This part receives a replaceable emitter nozzle in the air duct of an ionizing bar, feeds it air and passes high voltage to its needle. 48,000 a year; V-0.

Heights are from the duct's underside, on the nozzle's axis.
- **Duct:** ABS pipe, 21 mm outside, 15.5 mm bore, with a 16 mm hole below and a 7.5 mm hole above. A bus board lies at 22.
- **Nozzle, locked:** 11.7 mm shank up to 4, with a 9.6 mm groove for 1.5 mm O-ring cord at 2. An 8.6 mm stem reaches 12. Two lugs, 11.5 mm across and 4.2 mm wide, span 5.8 to 11.2. It enters from below and locks by a quarter turn. Two spring leaves beside the stem, square to the lugs, carry catches 9.4 mm across at 10.8 to 12; these hold the locked nozzle at its stop and keep an unlocked one from dropping.
- **Contact:** the needle ends at 12. Above it come a plunger (2 mm nose, 3 mm head), a 2.8 mm spring and a fixed pin with a 4 mm head. The plunger must stay captive.

Air is at 0.5 MPa and must not leak.

Air pushes the nozzle out with π/4 × 12² × 0.5 = 57 N, and the same piece has to seal, lock and insulate. I mould it in ABS V0, which cements into both holes of the ABS duct. Two cheeks lap the pipe and set height and angle while the cement cures.

The seal bore is 12 mm, which leaves 1.2 mm for the 1.5 mm cord: 20% squeeze. The mould's core forms it, so no parting line crosses the seal.

Above it, two slots admit the lugs, which then turn onto ledges 1.5 mm thick. The 8.9 mm throat leaves 1.3 mm of overlap, so the bearing stress is 57 / (2 × 1.3 × 4.2) = 5.2 MPa. Side windows, formed by slides, give the lugs room to swing and let the air in. The pillars between them stop the turn.

The neck holds a 3.3 mm well with a 2.3 mm hole in its floor, which keeps the plunger in. The pin's head is pressed into a 3.92 mm seat, under a cup for sealing epoxy.

The part in OpenSCAD (millimetres):

```openscad
// Socket. z = 0 lies 15 mm below the duct's underside.

$fn = 96;
eps = 0.01;

PLAY = 0.3;
BOND = 0.05;
DUCT_Z = 25.5;
DUCT_D = 21;
DUCT_BOTTOM = DUCT_Z - DUCT_D / 2;
DUCT_TOP = DUCT_Z + DUCT_D / 2;
STEM_D = 8.6;
SEAL_Z = 17;
SEAL_CORD = 1.5;
GLAND_WIDTH = 2.1;
LUG_Z = 20.8;
LUG_WIDTH = 4.2;
LEAD_IN = 0.8;
TWIST = 90;
SOCKET_HOLE_D = 16;
SOCKET_BORE = 12;
CAGE_D = 12;
LEDGE_Z = 19.3;
ROOF_Z = 27.5;
ROOF = 1.4;
// two cheeks lap the pipe and set the socket's height and angle
SADDLE_Y = 8.6;
SADDLE_SIZE = [3.2, 5.5];
SADDLE_LENGTH = 6;
NECK_HOLE_D = 7.5;
BUS_Z = 37;
WELL_D = 3.3;
WELL_Z = 28.7;
PLUNGER_D = 2;
PIN_HEAD = 2.2;
PIN_SEAT_D = 3.92;
PIN_CUP = 0.5;
PIN_Z = BUS_Z - PIN_CUP;

seat = SOCKET_HOLE_D / 2 - BOND;
bore = SOCKET_BORE / 2;
cage = CAGE_D / 2;
throat = (STEM_D + PLAY) / 2;
neck = NECK_HOLE_D / 2 - BOND;
pin = PIN_SEAT_D / 2;
well = WELL_D / 2;
guide = (PLUNGER_D + PLAY) / 2;

outside = [
    [seat, DUCT_BOTTOM], [seat, DUCT_Z - PLAY - LEAD_IN], [seat - 0.5, DUCT_Z - PLAY],
    [cage, DUCT_Z], [cage, WELL_Z],
    [neck, ROOF_Z + ROOF], [neck, DUCT_TOP], [neck - 0.5, BUS_Z]
];
contact = [
    [pin + PIN_CUP, BUS_Z], [pin, PIN_Z], [pin, PIN_Z - PIN_HEAD],
    [well, PIN_Z - PIN_HEAD], [well - 0.05, WELL_Z],
    [guide, WELL_Z], [guide, ROOF_Z]
];
mouth = [
    [throat - 0.05, ROOF_Z], [throat, LUG_Z], [throat, LEDGE_Z + 0.4],
    [throat + 0.5, LEDGE_Z], [bore - 0.05, LEDGE_Z],
    [bore, SEAL_Z + SEAL_CORD], [bore + 0.03, SEAL_Z - GLAND_WIDTH / 2],
    [bore + LEAD_IN, DUCT_BOTTOM]
];

module saddle() {
    rotate([90, 0, 90])
        linear_extrude(SADDLE_LENGTH, center = true)
            difference() {
                for (y = [-SADDLE_Y, SADDLE_Y])
                    translate([y - SADDLE_SIZE[0] / 2, DUCT_BOTTOM])
                        square(SADDLE_SIZE);
                translate([0, DUCT_Z])
                    circle(DUCT_D / 2 + BOND);
            }
}

// windows between two pillars: the lugs swing in them and the air enters
module windows() {
    translate([0, 0, LUG_Z])
        linear_extrude(ROOF_Z - LUG_Z)
            for (a = [0, 180])
                rotate(a)
                    translate([-LUG_WIDTH / sqrt(2), 0])
                        rotate(-TWIST / 2)
                            square(SOCKET_HOLE_D);
}

// entry slots for the lugs; the catches have none
module entry_slots() {
    translate([0, 0, LEDGE_Z - eps])
        rotate(-TWIST / 2)
            linear_extrude(LUG_Z - LEDGE_Z + 2 * eps)
                intersection() {
                    square([SOCKET_BORE, LUG_WIDTH + 2 * PLAY], center = true);
                    circle(bore - 0.05);
                }
}

module socket() {
    difference() {
        union() {
            rotate_extrude()
                polygon(concat(outside, contact, mouth));
            saddle();
        }
        windows();
        entry_slots();
    }
}

socket();
```
